Please design the bar that presses three HEPA cassettes onto their gaskets in the filter box of a safety cabinet. It comes off at every filter change, in used air, after fumigation.

Measure from the upper front edge of the cassettes, at the middle one's centre.
- The cassettes are 372 mm wide at 381 mm pitch, with frames 20 mm wide and a 2.5 mm chamfer round their front edges. Their feet are held, so pressing the tops turns them onto the seals.
- Four M6 rods with wing nuts pass between and beside the cassettes, 20 mm below the edge, at 190.5 and 571.5 mm to each side.
- Each cassette has a handle on its top face, which starts 50 mm behind the front.

The bar must squeeze the gaskets from 6 to 4 mm evenly, by hand-tightened nuts. The foam's force is still to be measured. It goes in and out through an opening of 1,172 x 190 mm. We build 300 cabinets a year with one bar each.

Four nuts have to press three cassettes evenly, so the bar must stay straight over the 381 mm between rods. I bend it to an angle from 3 mm sheet. One leg lies 36 mm down over the cassettes' fronts, and the other reaches 18 mm back over their top edges. The second leg makes it more than 40 times as stiff as a flat strip of the same width. It also hangs the bar in place while the nuts are started, and ends 32 mm short of the handles.

The front leg covers the 20 mm frames and leaves 12.7 mm of metal below the rod holes. These are 6.6 mm, for M6 rods. At 1,163 mm the bar takes in the outer rods and still passes the 1,172 mm opening.

The material is stainless steel 304, laser-cut, bent and passivated. The wing nuts turn on its face at every change and would wear through paint.

The part in FreeCAD (millimetres):

```python
"""Clamp bar."""

import FreeCAD as App
import Part
from FreeCAD import Vector
from math import cos, radians, sin

PLATE = 3
CASSETTE_PITCH = 381
CLEAR = {3: 3.4, 4: 4.5, 5: 5.5, 6: 6.6, 8: 9}

WIDTH = 3 * CASSETTE_PITCH + 20
CASSETTE_RODS = [Vector(k * CASSETTE_PITCH / 2, -20, 0) for k in (-3, -1, 1, 3)]


def at(y, z):
    """A point of the section, at the left end of the bar."""
    return Vector(-WIDTH / 2, y, z)


def bend(r):
    """The middle of an arc around the bend's centre."""
    return at(-PLATE + r * cos(radians(45)), -PLATE + r * sin(radians(45)))


# an angle, bent to an inside radius of one thickness
section = Part.Wire([
    Part.LineSegment(at(-36, 0), at(-PLATE, 0)).toShape(),
    Part.Arc(at(-PLATE, 0), bend(PLATE), at(0, -PLATE)).toShape(),
    Part.LineSegment(at(0, -PLATE), at(0, -18)).toShape(),
    Part.LineSegment(at(0, -18), at(PLATE, -18)).toShape(),
    Part.LineSegment(at(PLATE, -18), at(PLATE, -PLATE)).toShape(),
    Part.Arc(at(PLATE, -PLATE), bend(2 * PLATE), at(-PLATE, PLATE)).toShape(),
    Part.LineSegment(at(-PLATE, PLATE), at(-36, PLATE)).toShape(),
    Part.LineSegment(at(-36, PLATE), at(-36, 0)).toShape(),
])
bar = Part.Face(section).extrude(Vector(WIDTH, 0, 0))

holes = [Part.makeCylinder(CLEAR[6] / 2, PLATE + 2, rod - Vector(0, 0, 1)) for rod in CASSETTE_RODS]

result = bar.cut(holes)
Part.show(result)
```
